Hot gas leaves the top of a breaker's three arc chambers whenever it interrupts a fault. A cover is needed that lets the gas out, cools it, and keeps the steel arc plates from lifting.

Datum: front face of the pole base, y rearward; x from the middle pole.

- Chambers at x = 0 and ±127 mm, under a common flat flange that spans x = ±169 and y = −138 to 20.
- In each, 13 upright plates, 63 mm wide and 2 mm thick, stand across the chamber from y = −119 to −27. Their tops end 0.6 mm below the flange's upper face.
- Two M6 threads in the base, at x = ±63.5, y = 10, serve both flange and cover.
- The breaker's side plates stand at x = ±200.
- The cover must not join the phases electrically, nor track after arcing.
- Demand: 1000 a year.

The cover bridges three phases in hot gas, so it is GPO-3, a glass polyester laminate that resists arcs and tracking. It is a flat plate with slots, which a router cuts from sheet without a mould.

Its outline follows the flange, 338 x 158 mm. Both fixings lie near the rear edge, and the front reaches 148 mm beyond them, so the plate is 12 mm thick for stiffness. Whether that holds against the gas of a full fault must be tested, and the bolts with it, for they are the weaker link. The chambers measure 56 x 122 mm inside, so each bar of pressure lifts the solid part of the cover with about 1.4 kN, some 84 mm from the rear edge. The bolts hold only 10 mm from that edge, and each is pulled with about 6 kN. An M6 bolt of class 8.8 has a proof load of 11.6 kN, but it reaches only 17 mm into its thread, which is cut in the edge of the base, of GPO-3 too. There 6 kN shears the laminate with about 19 MPa, which may already part its layers. So the front must be held down as well before the cover is made, and to the side plates, for the flange hangs on the same two bolts.

Each chamber has four slots, 90 x 6 mm, running front to rear over all but the last millimetre of the row of plates. Together they measure about 2100 mm² a pole, but the plates' top edges lie close under them and cover a quarter of that, so about 1580 mm² is open to the gas. The gas passes 12 mm of narrow wall on its way out and gives up heat there.

The slots run across the plates, so the solid strips between them, 18 mm wide in the middle, cross every plate's top edge. While the cover stays down on the flange, no plate can rise more than 0.6 mm. Two 7 mm holes take the M6 bolts.

The part in OpenSCAD (millimetres):

```openscad
// Arc baffle. It holds the splitters down; the gas is cooled in its slots. y from the pole base's front face.

$fn = 96;

CLEAR_6 = 7;
POLE_PITCH = 127;
POLE_X = [-POLE_PITCH, 0, POLE_PITCH];
BASE_Y = 450;
BASE_T = 20;
CHUTE_Y = 316;
CHUTE_BOLTS = [for (s = [-1, 1]) [s * POLE_PITCH / 2, BASE_T / 2]];
SPLITTER_Y = 331;
SPLITTER_T = 2;
SPLITTER_PITCH = 7.5;
SPLITTERS = 13;
SPLITTER_L = (SPLITTERS - 1) * SPLITTER_PITCH + SPLITTER_T;
BAFFLE_T = 12;
BAFFLE_SLOT = [90, 6];

module holes(d, points) {
    for (p = points) translate(p) circle(d = d);
}

module span(u0, u1, v0, v1, radius) {
    translate([u0 + radius, v0 + radius])
        offset(r = radius)
            square([u1 - u0 - 2 * radius, v1 - v0 - 2 * radius]);
}

// Slot along y, centred, l long overall
module slot(l, w) {
    hull()
        for (s = [-1, 1]) translate([0, s * (l - w) / 2]) circle(d = w);
}

linear_extrude(BAFFLE_T)
    difference() {
        span(-POLE_PITCH - 42, POLE_PITCH + 42, CHUTE_Y - BASE_Y - 4, BASE_T, 5);
        for (x = POLE_X, dx = [-24, -12, 12, 24])
            translate([x + dx, SPLITTER_Y + SPLITTER_L / 2 - BASE_Y])
                slot(BAFFLE_SLOT[0], BAFFLE_SLOT[1]);
        holes(CLEAR_6, CHUTE_BOLTS);
    }
```
